Design the folding blade for those rotors of a spray drone that turn clockwise seen from above. Two blades make a rotor.

Datum: the pivot's axis, 30 mm from the shaft.
- Pivot: a bronze bush, 10 mm outside and 6.5 long, knurled, stays in the blade for good.
- The rotor's plates leave 6.5 mm for the root between washers, and their spacer ends 13 mm from the pivot.
- The blade folds at least 90° both ways.
- Neighbouring shafts are 700 mm apart; tips must stay 50 mm clear.
- Each rotor lifts 41 N at 3,300 rpm, and 83 N at 4,700 rpm with at most 2.6 N m.
- Use: rain, chemicals, stones. Hirers break blades often, so a spare must be cheap.
- Quantity: 1,800 a year.

Cheap spares at 1,800 a year pay for a mould, so the blade is injection moulded in PA6 with 30% glass, straight over the bronze bush. Carbon would be lighter, but each blade would cost more.

The tip is 290 mm from the pivot, a rotor of 640 mm, which leaves 60 mm between neighbours.

At about 51 g the blade pulls 0.051 × 0.138 × 492² = 1.7 kN at full speed. The bush bears on the nylon with 1,700 / (10 × 6.5) = 26 MPa. A root 25 mm wide leaves 15 × 6.5 mm beside the bush, 17 MPa on average and about three times that at the hole's edge, and its round end keeps 0.5 mm off the spacer.

Seen from above, the blade widens to 56 mm, between 90 and 120 mm from the shaft, and narrows to 16 at the tip. The twist flattens outward, for a pitch of about 260 mm at 250 mm from the shaft. Thickness falls from 6.5 to 1.5 mm, and the edges stay 1 mm thick over most of the span, so that the mould fills. Lift and torque need a test run.

The part in build123d (millimetres):

```python
"""Blade CW."""

import math
from bisect import bisect_right
from build123d import *

PIVOT_R = 30
BLADE_ROOT_W, BLADE_ROOT_T = 25, 6.5
BLADE_BUSH_D = 10
BLADE_ROWS = (  # radius; leading edge y, z; trailing edge y, z; thickness; height of the edges
    (41, BLADE_ROOT_W / 2, 0, -BLADE_ROOT_W / 2, 0, BLADE_ROOT_T, BLADE_ROOT_T),
    (50, 14.5, 0.5, -16, -1.5, 5.8, 4.2),
    (60, 18, 3, -23, -6, 5.2, 1.8),
    (70, 20, 5.5, -29, -9, 4.7, 1.1),
    (90, 22, 7.5, -34, -11.5, 4.4, 1),
    (120, 22, 5.5, -34, -11.5, 4.2, 1),
    (190, 22, -0.5, -25, -10.5, 3.4, 1),
    (250, 19, -5, -17, -11, 2.7, 1),
    (300, 14, -9, -10, -12, 2, 1),
    (320, 9, -11, -7, -12.8, 1.5, 1),
)
BLADE_CAMBER, BLADE_SECTIONS = 0.035, 32


def blade_rows():
    """The blade's rows at even steps, on curves that never overshoot the given ones."""
    radii = [row[0] for row in BLADE_ROWS]
    rates = [[(v - u) / (b[0] - a[0]) for u, v in zip(a, b)] for a, b in zip(BLADE_ROWS, BLADE_ROWS[1:])]
    slopes = [[1] + [0] * 6, *([2 * p * q / (p + q) if p * q > 0 else 0 for p, q in zip(a, b)] for a, b in zip(rates, rates[1:])), rates[-1]]
    rows = []
    for i in range(BLADE_SECTIONS):
        r = radii[0] + (radii[-1] - radii[0]) * i / (BLADE_SECTIONS - 1)
        k = min(bisect_right(radii, r), len(radii) - 1) - 1
        h = radii[k + 1] - radii[k]
        t = (r - radii[k]) / h
        rows.append([(1 + 2 * t) * (1 - t) ** 2 * a + t * (1 - t) ** 2 * h * p + t * t * (3 - 2 * t) * b + t * t * (t - 1) * h * q
                     for a, b, p, q in zip(BLADE_ROWS[k], BLADE_ROWS[k + 1], slopes[k], slopes[k + 1])])
    return rows


def blade_skin(row, hand, side):
    """Points of the upper (1) or lower (-1) skin or of the camber line (0) at one row, from the leading edge back."""
    r, nose_y, nose_z, tail_y, tail_z, thickness, edge = row
    camber = BLADE_CAMBER * (nose_y - tail_y) * (1 - edge / thickness)
    points = []
    for s in (0, 0.03, 0.1, 0.2, 0.35, 0.55, 0.78, 1):
        fullness = 2.598 * math.sqrt(s) * (1 - s)  # 1 at a third of the chord
        middle = nose_z + (tail_z - nose_z) * s + 4 * camber * s * (1 - s)
        points.append(Vector(r - PIVOT_R, hand * (nose_y + (tail_y - nose_y) * s), middle + side * (edge + (thickness - edge) * fullness) / 2))
    return points


def blade_curve(points):
    return Edge.make_spline(points, parameters=[0, 0.04, 0.11, 0.21, 0.36, 0.56, 0.78, 1])


def blade_root():
    with BuildSketch() as root:
        Circle(BLADE_ROOT_W / 2)
        split(bisect_by=Plane.YZ, keep=Keep.BOTTOM)
        Rectangle(BLADE_ROWS[0][0] - PIVOT_R, BLADE_ROOT_W, align=(Align.MIN, Align.CENTER))
        Circle(BLADE_BUSH_D / 2, mode=Mode.SUBTRACT)
    return root.sketch


hand = -1

sections = []
for row in blade_rows():
    upper, lower = blade_skin(row, hand, 1), blade_skin(row, hand, -1)
    sections.append(Wire([blade_curve(upper), Edge.make_line(upper[-1], lower[-1]), blade_curve(lower), Edge.make_line(lower[0], upper[0])]))
with BuildPart() as blade:
    add(Solid.make_loft(sections))
    extrude(blade_root(), BLADE_ROOT_T / 2, both=True)

result = blade.part
```
